- Forms the left or right side of the low base under a stack of three laboratory incubators. Two a stack, 800 a year.
- The base measures 1,070 mm wide and 725 mm deep outside. Its top is 130 mm above the floor.
- Front and rear members are box tube, 60 mm wide and 40 mm high. They meet this part at the corners, and the legs stand under them.
- The bottom incubator's sheet floor lies flat on top. Two M6 bolts come down through it, 20 mm in from the base's outer side face, 150 and 490 mm behind its front. Only the bolt heads can be reached, from the side, above that sheet.
- Load: the loaded stack weighs 490 kg. Half of it, 490 × 9.81 / 2 = 2.4 kN, lies along each side.
- Spilled medium and 70% ethanol run down to it.

This part is a beam between the front and rear members that also has to hold two bolts nobody can reach from below.

- **Section:** S235 box tube, 60 × 40 × 3 mm, matches the members it joins. Over 665 mm between their centre lines, 2.4 kN gives 2,400 × 665 / 8 = 200 Nm. At a bolt hole the section modulus is about 6,100 mm³, so the stress is 33 MPa.
- **Ends:** both are sawn at 45°, 725 mm long outside and 605 mm inside. The welded corners leave no open tube end for spills to enter.
- **Threads:** a 3 mm wall holds only three turns of M6. The top wall therefore has 9 mm holes for closed-end rivet nuts.
- **One piece for both sides:** holes at 150, 235, 490 and 575 mm serve either side. Two take no bolt, and the incubator's floor covers them but doesn't seal them. Left open, they would let spills that creep under it run into the tube and stay there. All four holes therefore get closed-end rivet nuts with sealing heads, set after coating and before the incubator goes on. A nut without a bolt can still hold about half a millilitre.

The base is powder-coated after welding.

CAD program (OpenSCAD, mm):

```openscad
// Side rail, drawn standing on end: its length runs along z, its top faces +y and its outer side +x.

$fn = 96;

WIDTH = 1070;
DEPTH = 725;
HALF = WIDTH / 2;
RIVET_NUT_HOLE = 9;  // M6 closed-end rivet nut, also where no bolt comes
TUBE_W = 60;
TUBE_H = 40;
TUBE_WALL = 3;
TUBE_R = 4.5;
NOTCH_Y = [150, 490];
BOLT_X = 515;
eps = 1;

length = DEPTH;
bolts = concat(NOTCH_Y, [for (y = NOTCH_Y) DEPTH - y]);

module rounded_rectangle(w, h, r) {
    offset(r = r)
        square([w - 2 * r, h - 2 * r], center = true);
}

module tube(w, h, length) {
    linear_extrude(length)
        difference() {
            rounded_rectangle(w, h, TUBE_R);
            rounded_rectangle(w - 2 * TUBE_WALL, h - 2 * TUBE_WALL, TUBE_R - TUBE_WALL);
        }
}

// Cuts both ends of a bar along z at 45 degrees; its long side is at +x.
module mitre(length, w) {
    intersection() {
        children();
        rotate([90, 0, 0])
            linear_extrude(2 * w, center = true)
                polygon([[w, -w / 2], [w, length + w / 2], [-w, length - 1.5 * w], [-w, 1.5 * w]]);
    }
}

// Holes along y that reach depth to both sides of the plane at y.
module holes(y, spots, d, depth = 5) {
    for (p = spots)
        translate([p[0], y, p[1]])
            rotate([90, 0, 0])
                cylinder(d = d, h = 2 * depth, center = true);
}

difference() {
    mitre(length, TUBE_W)
        translate([0, 0, -eps])
            tube(TUBE_W, TUBE_H, length + 2 * eps);
    holes(TUBE_H / 2, [for (z = bolts) [BOLT_X - HALF + TUBE_W / 2, z]], RIVET_NUT_HOLE);
}
```
